The thumb of a prosthetic hand needs a gripping surface. In a tripod grip index and middle fingertips land on it, near the thumb's very end and over a range of angles; in a key grip it presses a card or key sideways on the index finger. It holds objects at up to 20 N, through sweat and greasy hands' dirt.

It sits on a hard tip made of two halves that meet at the mid-plane. From the tip's joint axis, X outward and Y toward the fingers, the seat runs from (11.9, 2.2) to (28.5, 2.8), then turns down to (31, -8). The halves can trap something between X = 23.8 and 27. Beside the seat the tip is 17.6 mm wide at X = 18 and 15.6 mm at X = 24, and the pad should continue its surface. On its back the tip has a nail flat, which runs from (21, -6.4) toward (32, -0.8) and meets the seat at about (29.6, -2). We build 600 hands a year.

Grip on hard and greasy objects calls for a soft, oil-resistant surface: NBR rubber, compression moulded and parted along the seat.

The pad doesn't stop at the flat of the thumb. Following the seat, it turns round the end, so that everything beyond about X = 30 is rubber, out to X = 36. Fingertips that land near the end still meet rubber when the thumb stands a few degrees off.

Above the seat the rubber is some 5 to 8 mm deep, enough to give way round an edge. Its outside carries on the tip's own surface, 17.6 mm wide at X = 18 and narrowing to 14 mm, and closes in a rounded dome. At the back that surface would stand 0.7 mm proud of the nail flat, a step to catch on. So the pad's edge is bevelled there, from the level of the flat out to the dome at about X = 33.

Adhesive alone could peel when a key is dragged across. A tongue under the pad, 3.2 mm long and 2 mm wide, goes 1.7 mm into the hard tip, between the two halves. It keeps the pad from sliding, but with straight sides only the adhesive would keep it from lifting out. So the tongue has a foot under its lower end, 1 mm thick and 4.8 mm long (X = 23 to 27.8), and the halves close over the 0.8 mm that juts out at either end. The rubber bends enough to be eased out of the mould past it.

The foot reaches beyond the stretch from X = 23.8 to 27, so the designer of the halves is asked for a pocket to match: the outline of tongue and foot with 0.05 mm of play all round, 2.75 mm down from the seat and 1.05 mm into each half. The tip is solid there.

The model, in build123d:

```python
"""Thumb pad."""

import math
from functools import cache
from build123d import *

DRAFT = 1
TIP_ROWS = ((-12, -11.3, 12, 11.5, 2.4), (5, -11.3, 11.3, 11.2, 2.4), (11, -10.8, 8.8, 10.1, 2.3), (18, -9, 8, 8.8, 2.2), (24, -5.2, 9.6, 7.8, 2.2), (36, -2.6, 11.2, 7, 2.2))
TIP_DOMES = dict(start=11, end=6)
TIP_SEAT = ((11.9, 2.2, 3), (28.5, 2.8, 1), (31, -8, 1), (40, -8, 1))
TIP_KEY = (23.8, 27)


def corners(*points):
    """The circles (x, y, r) that round a polygon's corners (x, y, radius), anticlockwise; r is negative in a hollow corner."""
    if sum(a[0] * b[1] - a[1] * b[0] for a, b in zip(points, points[1:] + points[:1])) < 0:
        points = points[::-1]
    circles = []
    for before, here, after in zip(points[-1:] + points[:-1], points, points[1:] + points[:1]):
        p, r = Vector(*here[:2]), here[2] if len(here) > 2 else 0.4
        u, v = (Vector(*before[:2]) - p).normalized(), (Vector(*after[:2]) - p).normalized()
        centre = p + (u + v) * (r / abs(u.cross(v).Z))
        circles.append((centre.X, centre.Y, math.copysign(r, v.cross(u).Z)))
    return circles


def belt_edges(circles, grow=0.0, z=0.0):
    """Tangents and arcs round circles (x, y, r), anticlockwise."""
    rings = [(Vector(x, y, z), r + grow) for x, y, r in circles]
    spans = []
    for (a, ra), (b, rb) in zip(rings, rings[1:] + rings[:1]):
        heading = math.atan2((b - a).Y, (b - a).X) + math.asin((ra - rb) / (b - a).length)
        out = Vector(math.sin(heading), -math.cos(heading))
        spans.append((a + out * ra, b + out * rb))
    edges = []
    for (a, b), (c, _) in zip(spans, spans[1:] + spans[:1]):
        edges += [Edge.make_line(a, b), Edge.make_tangent_arc(b, b - a, c)]
    return edges


def belt(circles, grow=0.0, z=0.0):
    return Wire(belt_edges(circles, grow, z))


def drafted(circles, *levels, draft=DRAFT, full=0.0):
    """A prism along Z through the levels, which has its full size at z = full and tapers away from there."""
    return Solid.make_loft([belt(circles, -abs(z - full) * math.tan(math.radians(draft)), z) for z in levels], ruled=True)


@cache
def eased(rows, count):
    """Rows at even steps, on curves that pass through the given ones and never overshoot them."""
    steps = [math.hypot(b[0] - a[0], max(abs(v - u) for u, v in zip(a[1:], b[1:]))) for a, b in zip(rows, rows[1:])]
    rates = [[(v - u) / h for u, v in zip(a, b)] for a, b, h in zip(rows, rows[1:], steps)]
    slopes = [rates[0], *([2 * p * q / (p + q) if p * q > 0 else 0 for p, q in zip(a, b)] for a, b in zip(rates, rates[1:])), rates[-1]]
    out = []
    for i in range(count):
        s, k = i * sum(steps) / (count - 1), 0
        while k < len(steps) - 1 and s > steps[k]:
            s, k = s - steps[k], k + 1
        t, h = s / steps[k], steps[k]
        out.append([(1 + 2 * t) * (1 - t) ** 2 * a + t * (1 - t) ** 2 * h * p + t * t * (3 - 2 * t) * b + t * t * (t - 1) * h * q for a, b, p, q in zip(rows[k], rows[k + 1], slopes[k], slopes[k + 1])])
    return out


def reach(angle, a, b, n):
    """A point of the oval with half-axes a and b; n: 2 an ellipse, 4 nearly square."""
    c, s = math.cos(angle), math.sin(angle)
    r = (abs(c) ** n + abs(s) ** n) ** (-1 / n)
    return a * r * c, b * r * s


def section(x, y0, y1, half, n, dy, dz, slope, floor):
    """A digit's section at x, with draft from its middle plane; with a floor, only the half above it."""
    y, a, low = (y0 + y1) / 2, (y1 - y0) / 2, floor or 0
    lean, edges = min(slope * half, 0.5 * a), []
    for side in (1, -1):
        spots = [reach(k * math.pi / 12, 1, 1, n) for k in range(13)]
        points = [Vector(x, y + (a - lean * v) * u, low + side * (half - low) * round(v, 9)) + Vector(0, dy, dz) * round(v * v, 9) * (side > 0) for u, v in spots]
        ways = [Vector(0, -lean, way * side * half).normalized() * (points[1] - points[0]).length for way in (1, -1)]
        edges.append(Edge.make_spline(points, ways, parameters=list(range(13)), scale=False))
    return Wire(edges if floor is None else [edges[0], Edge.make_line((x, y0, low), (x, y1, low))])


@cache
def body(rows, wall=0.0, start=0.0, end=0.0, half=False):
    """A smooth solid along X through rows (x, y0, y1, half width, n, and any shift dy, dz of its +Z side), with domes of the depths start and end. With a wall: the room inside it."""
    rows = [(*row, 0, 0)[:7] for row in rows]
    if wall:
        near = [(rows[max(k - 1, 0)], rows[min(k + 1, len(rows) - 1)]) for k in range(len(rows))]
        rows = [(r[0], *(r[i] + way * wall * math.hypot(1, (b[i] - a[i]) / (b[0] - a[0])) for i, way in ((1, 1), (2, -1), (3, -1))), *r[4:]) for r, (a, b) in zip(rows, near)]
    for way, depth in ((1, start), (-1, end)):
        (x, y0, y1, z, n, dy, dz), *rest = rows[::way]
        y, a = (y0 + y1) / 2, (y1 - y0) / 2
        dome = [(x + way * (wall + (depth - wall) * (1 - math.sqrt(1 - f * f))), y - a * f, y + a * f, z * f, n, dy * f, dz * f) for f in (0.12, 0.25, 0.4, 0.55, 0.7, 0.8, 0.9, 0.97, 1)]
        rows = ((dome if depth else [(x - way * bool(wall), y0, y1, z, n, dy, dz)]) + rest)[::way]
    rows = eased(tuple(rows), 24)
    near = [(rows[max(k - 1, 0)], rows[min(k + 1, len(rows) - 1)]) for k in range(len(rows))]
    steep = [min(math.hypot(1, max(abs(b[1] - a[1]), abs(b[2] - a[2])) / (b[0] - a[0])), 4) for a, b in near]
    return Solid.make_loft([section(*r, math.tan(math.radians(1.5 * DRAFT)) * s, -0.5 * bool(wall) if half else None) for r, s in zip(rows, steep)])


def heading(span):
    return Rot(0, 0, math.degrees(math.atan2(span.Y, span.X)))


def pad_zone(seat, grow=0.0):
    """What lies on the pad's side of its seat."""
    circles = [(x, y, r + grow) for x, y, r in corners(*seat, (seat[-1][0], 20, 1), (seat[0][0], 20, 1))]
    return drafted(circles, -13, 0, 13, draft=-DRAFT)


def pad_key(seat, key, play=0.0):
    """A tongue under the pad, with a foot that the two halves of the tip close over"""
    (x0, y0, _), (x1, y1, _) = seat[:2]
    with BuildPart() as tongue:
        with Locations(Pos(x0, y0) * heading(Vector(x1 - x0, y1 - y0)) * Pos(sum(key) / 2 - x0, -0.4)):
            Box(key[1] - key[0] + play, 2.6 + play, 2 + play)
            with Locations((0, -1.8)):
                Box(key[1] - key[0] + 1.6 + play, 1 + play, 2 + play)  # the foot juts out 0.8 at either end
    return tongue.part


with BuildPart() as pad:
    add(body(TIP_ROWS, **TIP_DOMES))
    add(pad_zone(TIP_SEAT), mode=Mode.INTERSECT)
    # a bevel at the back, from the level of the nail flat out to the dome
    add(drafted(corners((28, -2.15), (36, -1.45), (36, -6), (28, -6)), -9, 0, 9, draft=-2 * DRAFT), mode=Mode.SUBTRACT)
    add(pad_key(TIP_SEAT, TIP_KEY))

result = pad.part
```
